This plate is the foot of a sliding tailstock, a welded steel frame on four rail carriages. Datum: below the spindle axis, in the plane of the weld; x toward the other head, y to the back.

- Carriages 98 × 60 mm, centred at x = 28 and −328, y = −210 and −10. Each has four M8 threads, 40 × 40 mm apart.
- The frame's front plate stands on it at x = −110 to −90. A box in front of that reaches x = 78 and y = 68.
- A moving belt passes through at x = −257 to −227, y = −146 to −29.
- Clamping applies a tipping couple of 561 N·m.
- The carriages must lie in one plane after welding. The shop's mill can take the whole frame.
- 40 a year.

Over carriages 356 mm apart, the couple becomes 1.6 kN on each pair. That is modest; flatness is what matters, since a twisted base would bind the carriages.

So the plate is 20 mm S235, laser cut to 468 × 320 mm, which covers all four carriages. Welding will pull it, so 1 mm is skimmed off the underside afterwards. Only two strips are cut, 114 and 102 mm long, where the carriages bear; the middle stays raw.

Sixteen 9 mm holes take the carriage screws. Four more of the same size hold the welded frame on the mill.

The belt gets a window of 48 × 135 mm with 8 mm corners. That leaves 9 mm beside the belt and at least 4 mm at its runs. The window lies between the skimmed strips, so it takes nothing from the seats.

The model, in CadQuery:

```python
"""Tail base plate, modelled upside down: z counts downward from its top face, so the skimmed underside is at z = 19 to 20."""

import cadquery as cq

CLEAR = {3: 3.4, 4: 4.5, 5: 5.5, 6: 6.6, 8: 9, 10: 11}  # ISO 273, medium
SKIM = 1  # taken off a seat after welding
RAIL_YS = (-210, -10)
BLOCK_PITCH = 40
BASE_T = 20
BASE_X, BASE_Y = (-390, 78), (-252, 68)
BLOCK_XS, BLOCK_SEAT_L = (28, -328), 104
BASE_SEATS = [(BASE_X[0], BLOCK_XS[1] + BLOCK_SEAT_L / 2), (BLOCK_XS[0] - BLOCK_SEAT_L / 2, BASE_X[1])]
BELT_WAY = (-266, -218, -160, -25)  # window for the belt; a separate belt guard under the plate covers it
BASE_CLAMPS = [(x, y) for x in (-190, -55) for y in (-180, 20)]


def grid(dx, dy, at=(0, 0)):
    return [(at[0] + i * dx / 2, at[1] + j * dy / 2) for i in (-1, 1) for j in (-1, 1)]


def block(x0, x1, y0, y1, z0, z1):
    """Part: a box between its faces."""
    return cq.Workplane("XY").box(x1 - x0, y1 - y0, z1 - z0, centered=False).translate((x0, y0, z0))


BASE_HOLES = [p for x in BLOCK_XS for y in RAIL_YS for p in grid(BLOCK_PITCH, BLOCK_PITCH, (x, y))]

window = block(*BELT_WAY, 0, BASE_T).edges("|Z").fillet(8)
holes = cq.Workplane("XY").pushPoints(BASE_HOLES + BASE_CLAMPS).circle(CLEAR[8] / 2).extrude(BASE_T)

plate = block(*BASE_X, *BASE_Y, 0, BASE_T).edges("|Z").fillet(5).cut(window).cut(holes)
for start, end in BASE_SEATS:
    plate = plate.cut(block(start, end, *BASE_Y, BASE_T - SKIM, BASE_T))

result = plate
```
